Each leg of a toy cat is held on its shaft by one M2 × 10 screw, with a pan head 4 mm across and 1.6 mm high, and a pink hub has to seat that screw and dress the middle of the translucent pink joint cap. From the floor of the cap's round recess, which is 18.8 mm across, with a 2.3 mm hole in its middle, and whose depth under the domed cap's face runs from 2.2 mm at its upper edge to 3.9 mm at its lower edge, the shaft's end lies 3.5 mm further in and is threaded 6 mm deep. A child may pull the leg outward with 90 N, and with four hubs a toy the need is 400,000 a year.

All of the 90 N passes through the screw's head, so I put the head on a floor that lies directly on the cap. The plastic is then only squeezed, at 90 N / 8.4 mm² = 11 MPa, and never bent. Polycarbonate takes that and can be tinted like the cap.

The floor's thickness follows from the screw. With 1.3 mm, 10 − 3.5 − 1.3 = 5.2 mm of thread enters the shaft. With no floor it would be 6.5 mm, and the screw would run out of thread before it clamped.

Outside, the hub is 18 mm across, 0.4 mm clear of the recess all round, which hides the gate at its foot. The shoulder's edge is 4.1 mm up, so it stands 0.2 mm proud of the domed cap at the recess's lower edge and 1.9 mm at its upper edge, and a raised ring brings the height to 6.3 mm. The head lies 2.5 mm down in a 5 mm well. A ring groove from below keeps the walls and the shoulder at 1.2 to 1.6 mm. If it ended 3.4 mm up, it would leave 6.3 − 3.4 = 2.9 mm under the raised ring, where the visible face could sink. So it rises to 4.5 mm there, which leaves 6.3 − 4.5 = 1.8 mm. Its inner corner is cut down to 4.3 mm, as a square one would leave only 1.0 mm to the foot of the ring's inner slope; now it is 1.2 mm.

The part in build123d (millimetres):

```python
"""Hub. The leg's screw lies in its well, and holds hub, cap and leg on the shaft."""

import math
from build123d import *

HUB_D, HUB_X = 18, 71.8
HUB_SEAT, HUB_FLOOR = 65.5, 1.3


def spot(axis, u, v, at):
    """The point (u, v) of the plane across an axis; u and v keep the order x, y, z."""
    return Vector({"x": (at, u, v), "y": (u, at, v), "z": (u, v, at)}[axis])


def outline(corners, axis, at, grow=0):
    """A closed wire through corners (u, v) or (u, v, radius), listed anticlockwise and moved out by grow."""
    points = [Vector(*c[:2]) for c in corners]
    runs = []
    for k, corner in enumerate(corners):
        come = (points[k] - points[k - 1]).normalized()
        go = (points[(k + 1) % len(points)] - points[k]).normalized()
        bend = math.atan2(come.cross(go).Z, come.dot(go))
        out = Vector(come.Y + go.Y, -come.X - go.X).normalized()
        apex = points[k] + out * (grow / math.cos(bend / 2))
        if len(corner) > 2 and corner[2]:
            radius = max(corner[2] + grow * math.copysign(1, bend), 0.15)
            leg = radius * math.tan(abs(bend) / 2)
            crown = apex - out * math.copysign(radius / math.cos(bend / 2) - radius, bend)
            runs.append([apex - come * leg, crown, apex + go * leg])
        else:
            runs.append([apex])
    runs = [[spot(axis, p.X, p.Y, at) for p in run] for run in runs]
    edges = []
    for run, following in zip(runs, runs[1:] + runs[:1]):
        if len(run) > 1:
            edges.append(Edge.make_three_point_arc(*run))
        edges.append(Edge.make_line(run[-1], following[0]))
    return Wire(edges)


def spun(corners):
    """A solid of revolution about z from corners (radius, height) or (radius, height, edge radius)."""
    return Solid.revolve(Face(outline(corners, "y", 0)), 360, Axis.Z)


out, top = HUB_D / 2, HUB_X - HUB_SEAT
with BuildPart() as hub:
    # the groove from below rises under the raised ring, so that the face doesn't sink
    add(spun([(1.15, 0), (3.8, 0), (4.1, 4.3), (4.5, 4.5), (5.2, 4.5), (5.6, 3.4), (out - 1.4, 2.8), (out - 1.2, 0), (out, 0), (out - 0.1, top - 2.2, 1), (6.6, top - 1.7), (6.2, top, 0.7),
              (4.2, top, 0.5), (3.6, top - 0.9), (2.5, top - 0.9), (2.4, HUB_FLOOR), (1.15, HUB_FLOOR)]))

result = hub.part
```
